Beside each mast column of our tote robot the chassis needs a narrow cover over the column's foot. Your piece is its top. Two upright side sheets of 1.5 mm 5052 aluminium, 74 mm apart inside, will be cut to follow your line and joined to it.

Measure back from the column's face, and up from the floor. The foot's reinforcement stands against the column up to 420 mm, with screw heads at 400 mm, and slopes down to 250 mm high at 140 mm back. From 235 mm back, a frame plate reaches 325 mm high. The lid of the next cover begins 545 mm back, its top at 332 mm, and the two should look like one surface. No load but a hand leaning on it, in a dry hall. It's painted with the other covers. 600 a year.

One strip of 1.5 mm 5052 sheet with two bends covers the foot and runs out level with the neighbouring lid. This alloy folds without cracking at the 1.5 mm inside radius I use, and it welds to the side sheets.

The strip is 74 mm wide, so it drops between the sides and is welded along both edges. They stiffen it, and it needs no flanges or screws of its own.

From the column it runs level at 505 mm for 49 mm, starting 1 mm off the column's face so that paint doesn't rub. Then it slopes down at 40° to 332 mm. At 140 mm back it is still about 430 mm high, well over the foot. The last 289 mm are level with the lid and stop 1 mm short of it. The underside there is at 330.5 mm, 5.5 mm over the frame plate.

The part in build123d (millimetres):

```python
"""Shoulder top. The column's face lies at y = -165, back from it is toward -y, and z is the height over the floor."""

from functools import cache
from build123d import *

X, Y, Z = Vector(1, 0, 0), Vector(0, 1, 0), Vector(0, 0, 1)
HALF_WIDTH = 410
SKIN = 1.5
BAND_TOP = 332
BAND_Y = -710
SHOULDER_X, SHOULDER_TOP = 333, 505
SHOULDER_SLOPE = (-420, -215)
MAST_Y = -85
COLUMN_HALF = 80


def across(axis, span):
    """The sketch plane square to an axis, from which an extrusion covers span. Its coordinates are y z, x z or x y."""
    return Plane.YZ.offset(min(span)) if axis is X else Plane.XZ.offset(-max(span)) if axis is Y else Plane.XY.offset(min(span))


def outline(plane, corners):
    """A closed outline; a third number rounds that corner."""
    with BuildSketch(plane) as sketch:
        with BuildLine():
            Polyline([c[:2] for c in corners], close=True)
        make_face()
        for radius in {c[2] for c in corners if len(c) > 2 and c[2]}:
            spots = [Vector(c[:2]) for c in corners if c[2:] == (radius,)]
            fillet([v for v in sketch.vertices() if any((Vector(v) - s).length < 1e-6 for s in spots)], radius)
    return sketch.sketch


def slab(axis, span, corners, mode=Mode.ADD):
    plane = across(axis, span)
    extrude(outline(plane, corners), abs(span[1] - span[0]), dir=plane.z_dir, mode=mode)


def folded(axis, span, points, t, r=None):
    """A folded strip: points run along one face, the sheet lies to their left, and r is the inside radius of its bends."""
    r, points = r or t, [Vector(p) for p in points]
    ways = [(b - a).normalized() for a, b in zip(points, points[1:])]
    near, far = [], []
    for p, a, b in zip(points, ways[:1] + ways, ways + ways[-1:]):
        q, turn = p + Z.cross(a + b) * (t / (1 + a.dot(b))), a.cross(b).Z
        radii = (0, 0) if abs(turn) < 1e-9 else (r + t, r) if turn > 0 else (r, r + t)
        near.append((p.X, p.Y, radii[0]))
        far.append((q.X, q.Y, radii[1]))
    slab(axis, span, near + far[::-1])


SHOULDER_LINE = [(MAST_Y - COLUMN_HALF - 1, SHOULDER_TOP), (SHOULDER_SLOPE[1], SHOULDER_TOP), (SHOULDER_SLOPE[0], BAND_TOP), (BAND_Y + 1, BAND_TOP)]


@cache
def make_shoulder_top():
    with BuildPart() as top:
        folded(X, (SHOULDER_X + SKIN, HALF_WIDTH - SKIN), SHOULDER_LINE, SKIN)
    return top.part


result = make_shoulder_top()
```
